- Holds the inner rings of two ball bearings apart on a vertical spindle.
- Shaft journal: 12.005 mm diameter.
- Bearings: 12 x 24 x 6 mm, lower faces 11.8 mm apart. Their inner rings are 15.8 mm across at the faces.
- Around it, standing still, lies a ring of 20.5 mm bore between the outer rings.
- A nut clamps the whole stack with up to 3 kN.
- It turns with the shaft at up to 120 rpm, in grease, in a clean room tool.
- The wafer on the spindle reaches 150 mm from the axis, so tilt between the bearings matters.
- 200 a year.

Bearing pitch less one bearing width gives the length: 11.8 - 6 = 5.8 mm. The outside may touch only the inner rings, so it stays under their 15.8 mm, at 15.5 mm. That leaves 2.5 mm all round to the still ring.

I bore it 12.1 mm, about 0.05 mm a side over the journal. It slides on freely, and its end faces alone set how the bearings stand. They are faced to length after parting off, because any wedge between them tilts the stack.

One end of the bore has a 0.3 mm chamfer. The section there is π/4 x (15.5² - 12.7²) = 62 mm², so 3 kN gives 48 MPa, which 303 stainless carries easily. It turns cleanly from bar and doesn't rust in a clean tool.

The part in build123d (millimetres):

```python
"""Bearing spacer."""

import math
from build123d import *

BEARING_D = 12
BEARING_W = 6
BEARING_Z = (24, 35.8)
SPACER_D = 15.5


def chamfered(profile):
    """The corners (r, z) of a turned profile; a third number chamfers that corner."""
    corners = []
    for k, (r, z, *size) in enumerate(profile):
        for other in (profile[k - 1], profile[(k + 1) % len(profile)]) if size else ():
            share = size[0] / math.dist((r, z), other[:2])
            corners.append((r + (other[0] - r) * share, z + (other[1] - z) * share))
        if not size:
            corners.append((r, z))
    return corners


def turned(profile, mode=Mode.ADD):
    with BuildSketch(Plane.XZ) as section:
        with BuildLine():
            Polyline(*chamfered(profile), close=True)
        make_face()
    revolve(section.sketch, Axis.Z, mode=mode)


SPACER_L = BEARING_Z[1] - BEARING_Z[0] - BEARING_W
SPACER = [(BEARING_D / 2 + 0.05, 0), (SPACER_D / 2, 0), (SPACER_D / 2, SPACER_L), (BEARING_D / 2 + 0.05, SPACER_L, 0.3)]

with BuildPart() as spacer:
    turned(SPACER)

result = spacer.part
```
